Two of these carry a lift-off oven door of about 8 kg, one at each of two levels 300 mm apart, so 600 a year. Each holds an upright 6 mm dowel pin, 35 mm long, pressed 15 mm deep in one block and 20 mm in the other. Take the pin's axis and the part's top as datum. The front frame's face lies 15 mm behind the axis, with M5 threads backing it 15 mm inboard, 12 and 54 mm down. The door's edge begins 8.5 mm inboard, and its back stands only 6 mm off the frame. The cabinet's side is 6.5 mm outboard. The open door pulls with 58 N sideways at a hinge and weighs 78 N; when shut, springs add up to 61 N. Indoor air, about 60 °C.

The pin has to stand in front of the frame while the fixing disappears behind the door, so the block is an L: a 12 mm wide knuckle with a thin foot.

The foot is 4.5 mm thick and leaves 1.5 mm under the door. Only countersunk M5 screws fit there, and their heads sink 3.1 mm. The foot ends 23 mm inboard, just past the heads. With both pulls together, 119 N on a 15 mm lever to the screws, across the 44 mm of height left beside their heads, gives 12 MPa, so the gap decides its thickness, not strength. A 3 mm fillet joins it to the knuckle and clears the screw heads.

The knuckle's outer side lies nominally 0.5 mm inside the cabinet's width. Its hole is reamed to 5.97 mm, a press fit for the dowel, and 21 mm deep, so the same block takes either pin depth. Aluminium 6061-T6 is milled and anodised black with the holes masked.

The model, in OpenSCAD:

```openscad
// Hinge block. Origin: on the pin's axis, at the top.

$fn = 96;

DEPTH = 381;  // the cabinet's, from its rear to the front frame's face
M5_CLEAR = 5.5;
BREAK = 0.3;  // chamfer on the mouth of the pin's hole
HINGE_Y = DEPTH + 15;
BLOCK_H = 66;
KNUCKLE = 12;
HINGE_PINS_IN = [15, 20];
BLOCK_SCREWS = [-12, -54];
BLOCK_SCREW_IN = 15;
SUNK_HEAD = 11.2;
BLOCK_TOE = 23;
BLOCK_FOOT = 4.5;
BLOCK_FILLET = 3;
TOE_ROUND = 1;
DOWEL_HOLE = 5.97;  // press fit for a 6 mm dowel
PIN_HOLE = [max(HINGE_PINS_IN) + 2, max(HINGE_PINS_IN) + 1];  // depth of drill and reamer
eps = 0.01;

r = KNUCKLE / 2;
back = DEPTH - HINGE_Y;

// The room of a blind hole from z = 0 downward: drilled so much under d, with the drill's point, then tapped or reamed to depth.
module drilled(d, under, drill_depth, depth) {
    r = round((d - under) * 10) / 10 / 2;
    rotate_extrude()
        polygon([
            [0, eps], [d / 2 + BREAK, eps], [d / 2 + BREAK, 0],
            [d / 2, -BREAK], [d / 2, -depth], [r, -depth],
            [r, -drill_depth], [0, -drill_depth - 0.6 * r]
        ]);
}

// A countersunk through hole from z = 0 upward, with its head at z = 0.
module screw_hole() {
    sink = (SUNK_HEAD - M5_CLEAR) / 2;
    translate([0, 0, -eps]) {
        cylinder(d = M5_CLEAR, h = BLOCK_FOOT + 2 * eps);
        cylinder(d1 = SUNK_HEAD + 2 * eps, d2 = M5_CLEAR, h = sink + eps);
    }
}

module foot() {
    translate([-r, back])
        hull() {
            square([r + BLOCK_TOE, BLOCK_FOOT - TOE_ROUND]);
            square([r + BLOCK_TOE - TOE_ROUND, BLOCK_FOOT]);
            translate([r + BLOCK_TOE - TOE_ROUND, BLOCK_FOOT - TOE_ROUND])
                circle(TOE_ROUND);
        }
}

module inner_fillet() {
    translate([r, back + BLOCK_FOOT])
        difference() {
            translate([-eps, -eps])
                square(BLOCK_FILLET + eps);
            translate([BLOCK_FILLET, BLOCK_FILLET])
                circle(BLOCK_FILLET);
        }
}

module outline() {
    circle(r);
    translate([-r, back])
        square([KNUCKLE, -back]);
    foot();
    inner_fillet();
}

difference() {
    translate([0, 0, -BLOCK_H])
        linear_extrude(BLOCK_H)
            outline();
    drilled(DOWEL_HOLE, 0.2, PIN_HOLE[0], PIN_HOLE[1]);
    for (z = BLOCK_SCREWS)
        translate([BLOCK_SCREW_IN, back + BLOCK_FOOT, z])
            rotate([90, 0, 0])
                screw_hole();
}
```
